Four straight legs carry a 17.7 kg drone and are its only landing springs.
- Each leans 20° from upright. Measured from its top end, the leg is held in a socket for 35 mm, in a brace from 105 to 159 mm, and in a foot fitting from 406 mm on. The bores are 22.1 to 22.15 mm.
- The skid tube crosses below, with its axis 457.6 mm from the leg's top end and a radius of 11 mm. Leg and skid must not touch.
- A firm landing puts 750 N straight up at the skid's axis and must do no damage.
- A level landing at 2 m/s, shared by four legs, should leave no bend.
- Wet grass and grit.
- 120 a year.

Below the brace, 457.6 − 159 = 299 mm of leg acts as a cantilever. The landing's sideways part, 750 × sin 20° = 257 N, bends it with 77 N·m.

The bores set the outside at 22 mm, so wall and alloy remain to be chosen. A 1 mm wall has a section modulus of 331 mm³ and sees 232 MPa in bending, plus 11 MPa from the push along the leg. The energy stored before yield grows with the square of the alloy's strength: about 5 J in 7075-T6, but only 1.6 J in 6061-T6. So it is 7075-T6.

At 2 m/s each leg has to take about 9.5 J, with the drone's sink counted in. The difference must come from flex above the brace and in the fittings, which is to be tested.

The tube is sawn to 445 mm, which ends it 12.6 mm above the skid's axis, 1.6 mm clear of the skid. Anodising protects it from wet and wear.

The model, in CadQuery:

```python
"""Leg tube."""

import math
import cadquery as cq

HUB_Z = 487  # arm axes at the hinge faces
HUB_GAP = 48
HUB_T = 3
HUB_FLOOR = HUB_Z - HUB_GAP / 2
HUB_UNDER = HUB_FLOOR - HUB_T
SPLAY = 20
LEG_D = 22
LEG_WALL = 1
CAP = (28, 30, 4)  # diameter, length, end
SKID_Z = CAP[0] / 2
LEG_RUN = (HUB_UNDER - SKID_Z) / math.cos(math.radians(SPLAY))
LEG_SEAT = -17
LEG_L = round(LEG_RUN + LEG_SEAT - 13)
length = LEG_L
wall = LEG_WALL

result = (
    cq.Workplane("XY")
    .circle(LEG_D / 2)
    .circle(LEG_D / 2 - wall)
    .extrude(length)
)
```
